One arm of a 225 mm racing quadcopter, holding a motor out from the central plates. It is a wear part, so it must be cheap. Datum: motor axis, x outward, y left, in mm.

- Motor: foot up to 28 across; four M3 screws on any circle from 16 to 19, at 45 degrees to the arm; the end of its 5 mm shaft stays free.
- Plates clamp the arm above and below from x -77 inward, with an M3 screw at (-82.9, -0.5).
- An M3 board screw passes at (-91.2, -0.1), and an M2 screw head, 4 across, at (-98.5, 1.2).
- A cross-shaped key, centred at (-112.4, 3.7), stops the arm swinging. Its limbs are 6 wide at -55 degrees and 4 wide at +35 degrees.
- Thrust 17 N upward.
- Left and right positions, 4,000 a year in all.

I rout the arm from 5.5 mm phenolic laminate, which keeps a spare cheap. The shank lies along the fibres. Both faces are flat and every hole goes right through, so the same arm turned over serves the other side.

The shank widens towards the clamp, as the bending moment does. At the clamp hole it is 14.6 mm wide, less 3.1 mm for the hole: 17 x 83 / (11.5 x 5.5² / 6) = 24 MPa, well below the laminate's roughly 100 MPa. It is flexible, though: the motor rises about 2 mm at full thrust, so vibration must be tested before flight.

Four radial slots, 3.1 mm wide, take every screw circle from 16 to 19 mm, round an 8 mm hole for the shaft's end. The root ends in two flats, each 0.03 mm tight on the key. A 4.2 mm hole passes the M2 head.

The model, in CadQuery:

```python
"""Arm."""

import math

import cadquery as cq

ARM_T = 5.5
M3_CLOSE = 3.1
MOTOR_AT = (67.5, 90)  # 135 x 180: a diagonal of 225
CLAMP_AT = (20.3, 21.8)  # an arm's own screw; the buyer's stack screw is its second
STACK, SMALL_STACK = 30.5, 20  # flight controller standards: 30.5 x 30.5 for M3, 20 x 20 for M2
STACK_ACCESS_D = 4.2  # passes the head of an M2 screw up to the mid plate
ARM_ANGLE = 55
SHAFT_HOLE_D, TIP_HOLE_D, TIP_HOLE_X = 8, 5.4, 12
MOTOR_CIRCLES = (16, 19)  # M3 bolt circles of 22xx and 23xx motors, "16 x 16" to "19 x 19"
MOTOR_SLOT_W = 3.1
MOTOR_PAD = [(20.7, 0, 6), (8.5, 11.2, 4), (1.5, 9.6, 12), (-8.4, 12.5, 4), (-17.5, 4.6, 15)]
SHANK = [(-72, 5.9, 70), (-89, 8.1, 20)]
KEY_LONG_W = 6
KEY_CROSS_W = 4
KEY_GRIP = 0.03
ROOT_FLATS, ROOT_R = (17, 13), 2.5  # how far the root's two flats reach along x and y


def flipped(corners):
    return [(x, -y, r) for x, y, r in reversed(corners)]


def shape(corners):
    """The closed outline of rounded corners."""
    points = [cq.Vector(x, y) for x, y, _ in corners]
    arcs = []
    for i, (_, _, r) in enumerate(corners):
        corner = points[i]
        back = (points[i - 1] - corner).normalized()
        ahead = (points[(i + 1) % len(points)] - corner).normalized()
        half = back.getAngle(ahead) / 2
        reach = r / math.tan(half)
        middle = corner + (back + ahead).normalized() * (r / math.sin(half) - r)
        arcs.append([p.toTuple()[:2] for p in (corner + back * reach, middle, corner + ahead * reach)])

    start, middle, end = arcs[0]
    outline = cq.Workplane("XY").moveTo(*start).threePointArc(middle, end)
    for start, middle, end in arcs[1:]:
        outline = outline.lineTo(*start).threePointArc(middle, end)
    return outline.close()


def on_arm(x, y):
    """A place of the frame as the front left arm has it."""
    dx, dy = x - MOTOR_AT[0], y - MOTOR_AT[1]
    c, s = math.cos(math.radians(ARM_ANGLE)), math.sin(math.radians(ARM_ANGLE))
    return dx * c + dy * s, dy * c - dx * s


def arm_shape():
    flat_x, flat_y = KEY_CROSS_W / 2 - KEY_GRIP, KEY_LONG_W / 2 - KEY_GRIP
    root = [(*on_arm(flat_x, ROOT_FLATS[1]), 1), (*on_arm(flat_x, flat_y), ROOT_R), (*on_arm(ROOT_FLATS[0], flat_y), 1)]
    return shape(MOTOR_PAD + SHANK + root + flipped(MOTOR_PAD[1:] + SHANK))


result = (
    arm_shape()
    .polarArray(sum(MOTOR_CIRCLES) / 4, 45, 360, 4)
    .slot2D((MOTOR_CIRCLES[1] - MOTOR_CIRCLES[0]) / 2 + MOTOR_SLOT_W, MOTOR_SLOT_W)
    .pushPoints([(0, 0)])
    .circle(SHAFT_HOLE_D / 2)
    .pushPoints([(TIP_HOLE_X, 0)])
    .circle(TIP_HOLE_D / 2)
    .pushPoints([on_arm(*CLAMP_AT), on_arm(STACK / 2, STACK / 2)])
    .circle(M3_CLOSE / 2)
    .pushPoints([on_arm(SMALL_STACK / 2, SMALL_STACK / 2)])
    .circle(STACK_ACCESS_D / 2)
    .extrude(ARM_T)
)
```
